Job: carry dusty air up from a pipe in a chamber's floor and into the side of a dust bag, near its top. Heights count from the floor under the dock, and distances forward from the pipe's vertical axis.

The pipe is 32 across and ends at height 140. The chamber's floor round it is at 123.5. The bag's card slides down from above and must stop by itself. It has a channel 44.4 wide and 2.3 deep, whose front face is 23 forward and whose back is closed at each side by a lip 3 wide, and a 24 mm hole at height 260. The card's top bar comes to rest at 282.

A cross wall stands 20 to 23 forward, up to height 200. The chamber's lid is at 293. Suction reaches 20 kPa, and hair and grit pass through. Users change the bag every few weeks. 100,000 a year.

Two straight passages that meet at a right angle can be moulded in one piece, with a core drawn from each end. ABS suits this, and cements to a pipe of the same plastic.

The foot is a socket of 32.1 bore that stands on the chamber's floor and laps the pipe by 16.5 mm. That length holds the riser upright and seals it. Above the pipe the shaft's bore starts at 30 and narrows by 0.6 degrees a side so that the core can leave. Walls are about 2 mm, and the outside tapers with the bore.

The spout is 26 across with a bore of 22.4 at its mouth, centred on the bag's hole at 260. Its square flange is 44 wide and 2.2 thick in the middle; draft thins it to 1.7 at its sides. It runs in the card's channel with 0.4 mm of side play and, at the lips, 0.3 in depth. The flange's top edge at 282 is the stop for the card.

At the foot the riser is 36 across, so it stays 2 mm behind the cross wall.

The model, in CadQuery:

```python
"""Dust riser. Cemented over the pipe, whose axis stands at y = 193; forward is -y. It feeds the bag near its top, from the side; the bag's card slides down over its flange."""

import cadquery as cq

WALL = 2
DOCK_WALL = 3
RIB_DRAFT = 0.6
COVE = WALL / 2
GLUE = 0.1  # play of a glued seat
BODY_Z = 110
BODY_TOP = BODY_Z + DOCK_WALL
DOCK_BOSS_Z = BODY_TOP + 7.5
RISER_Y = 193
RISER_D = 32
RISER_TOP = 140
SPOUT_Z, SPOUT_D, FLANGE_Y, FLANGE = 260, 26, 170, 44


def riser_bores():
    """The two cores that meet under the riser's roof."""
    top = SPOUT_Z + SPOUT_D / 2 - 1
    seat = (
        cq.Workplane("XY", origin=(0, RISER_Y, BODY_Z - 20))
        .circle((RISER_D + GLUE) / 2)
        .extrude(RISER_TOP - BODY_Z + 20)
    )
    shaft = (
        cq.Workplane("XY", origin=(0, RISER_Y, RISER_TOP))
        .circle((RISER_D - 2) / 2)
        .extrude(top - RISER_TOP, taper=RIB_DRAFT)
        .faces(">Z")
        .edges()
        .fillet(COVE)
    )
    spout = (
        cq.Workplane("ZX", origin=(0, FLANGE_Y - 30, SPOUT_Z))
        .circle((SPOUT_D - 3) / 2)
        .extrude(RISER_Y - FLANGE_Y + 30, taper=RIB_DRAFT)
    )
    return seat.union(shaft), spout


r, foot, top = RISER_D / 2, DOCK_BOSS_Z + DOCK_WALL, SPOUT_Z + SPOUT_D / 2 + 1
riser = (
    cq.Workplane("XZ", origin=(0, RISER_Y, 0))
    .polyline(
        [
            (0, foot),
            (r + WALL, foot),
            (r + WALL, RISER_TOP + 1),
            (r + 1, RISER_TOP + 4),
            (r - 0.4, top),
            (0, top + 0.3),
        ]
    )
    .close()
    .revolve(360, (0, 0), (0, 1))
    .edges("%CIRCLE")
    .edges(">Z")
    .fillet(2)
)

spout = (
    cq.Workplane("XZ", origin=(0, FLANGE_Y, SPOUT_Z))
    .circle(SPOUT_D / 2)
    .extrude(FLANGE_Y - RISER_Y)
)
flange = (
    cq.Workplane("YZ", origin=(0, FLANGE_Y + 1.1, SPOUT_Z))
    .rect(2.2, FLANGE)
    .extrude(FLANGE / 2, both=True, taper=RIB_DRAFT)
)
riser = riser.union(spout).union(flange)
riser = (
    riser.edges()
    .filter(lambda e: e.geomType() == "ELLIPSE" and abs(e.Center().y - FLANGE_Y - 2.1) < 0.3)
    .fillet(COVE)
)

for bore in riser_bores():
    riser = riser.cut(bore)

result = riser
```
